Background: a small gearmotor raises and lowers an aircraft's landing leg through a screw and a brass nut. Design the screw. Datum: the outer face of its flanged bush; positive toward the nut.

- Bush: 4 mm bore; the flange takes thrust toward the motor.
- Coupling: 4 mm bore from -11.2 to -18.7, with a 2 mm drive pin across it at -14.7. The motor's shaft ends in this bore, at -18.3. Behind the bush the coupling bears on a thrust bearing of 4 mm bore, which takes pull the other way.
- Nut: M4 x 0.7, 9 mm long. Its ends travel between 3.3 and 35.7.
- A rubber washer, 3 x 7 x 2 mm, must cushion the nut at each end.
- Speed 380 rpm; torque 0.032 N m rated, 0.07 N m peak; thrust up to 180 N both ways.
- With the motor off, the leg must not drive the screw.
- Grease only, damp air.
- 2,000 a year.

A single-start M4 thread has a lead angle of 3.6 degrees. That is below the friction angle of greased steel on brass, so the leg cannot drive it back.

I turn it in one piece from stainless steel 420, which stands damp and is harder than the nut. The 3.95 mm journal runs through bush and bearing into the coupling. A collar of 7 mm diameter, 1.3 mm thick, bears on the bush's flange. In the other direction the drive pin passes the pull to the coupling, through a 2 mm cross hole. The journal is weakest there, and 180 N gives about 40 MPa.

Each end of the thread runs out into a 3 mm neck, where a rubber washer sits. The inner washer backs onto the collar. The outer one is held by a clip in a 2.3 mm groove, with 1.5 mm of screw beyond it. Overall length is 57.8 mm.

The model, in OpenSCAD:

```openscad
// Lead screw. Along z: journal with a cross hole for the drive pin, thrust collar, and the M4 thread with a neck for a buffer at each end.
//
// z points toward the nut; the bush's outer face, the brief's datum, lies at z = -17.2.

$fn = 96;

EDGE = 0.3;
PIVOT_D = 4;
PIVOT_PLAY = 0.05;
CLIP_GROOVE_W = 0.65;
PIVOT_TAIL = 1.5;
BUSH_FLANGE_T = 0.8;
SMALL_GROOVE_D = 2.3;
LEG_SWING = 76;
SCREW_Z = 12;
SCREW_D = 4;
SCREW_NECK_D = 3;
NUT_UP_X = -SCREW_Z * tan(LEG_SWING / 2);
NUT_LOCK_X = 14;  // the leg is down at -NUT_UP_X; beyond it the nut only locks
NUT_D = 9;
BUFFER_T = 2;
CARRIER_FRONT = -18;
CARRIER_WALL = 6;
GEARMOTOR_X = -45.5;
END_FLOAT = 0.35;
SHAFT_L = 10;
THRUST_T = 4;
THRUST_X = CARRIER_FRONT - CARRIER_WALL - THRUST_T;
COUPLING_L = 16;
COUPLING_X = THRUST_X - END_FLOAT - COUPLING_L;
DRIVE_PIN_AT = 12.5;
DRIVE_PIN_D = 2;
DRIVE_PIN_X = COUPLING_X + DRIVE_PIN_AT;
COLLAR_X = CARRIER_FRONT + BUSH_FLANGE_T;
COLLAR_D = 7;
THREAD_FROM = NUT_UP_X - NUT_D / 2;
THREAD_TO = NUT_LOCK_X + NUT_D / 2;
SCREW_TAIL = GEARMOTOR_X + SHAFT_L + 0.4;
SCREW_TIP = THREAD_TO + BUFFER_T + CLIP_GROOVE_W + PIVOT_TAIL;

journal = (PIVOT_D - PIVOT_PLAY) / 2;
neck = SCREW_NECK_D / 2;
r = SCREW_D / 2;
front = THREAD_FROM - BUFFER_T;
clip = THREAD_TO + BUFFER_T;

// (radius, z) points for a revolve about Z.
module half_section() {
    difference() {
        polygon([
            [0, SCREW_TAIL],
            [journal - EDGE, SCREW_TAIL],
            [journal, SCREW_TAIL + EDGE],
            [journal, COLLAR_X],
            [COLLAR_D / 2, COLLAR_X],
            [COLLAR_D / 2, front],
            [neck, front],
            [neck, THREAD_FROM],
            [r, THREAD_FROM],
            [r, THREAD_TO + neck - r],
            [neck, THREAD_TO],
            [neck, SCREW_TIP - EDGE],
            [neck - EDGE, SCREW_TIP],
            [0, SCREW_TIP]
        ]);
        // clip groove
        translate([SMALL_GROOVE_D / 2, clip])
            square([r - SMALL_GROOVE_D / 2, CLIP_GROOVE_W]);
    }
}

module screw() {
    difference() {
        rotate_extrude() half_section();
        // cross hole for the drive pin
        translate([0, 0, DRIVE_PIN_X])
            rotate([0, 90, 0])
                cylinder(d = DRIVE_PIN_D, h = 2 * PIVOT_D, center = true);
    }
}

screw();
```
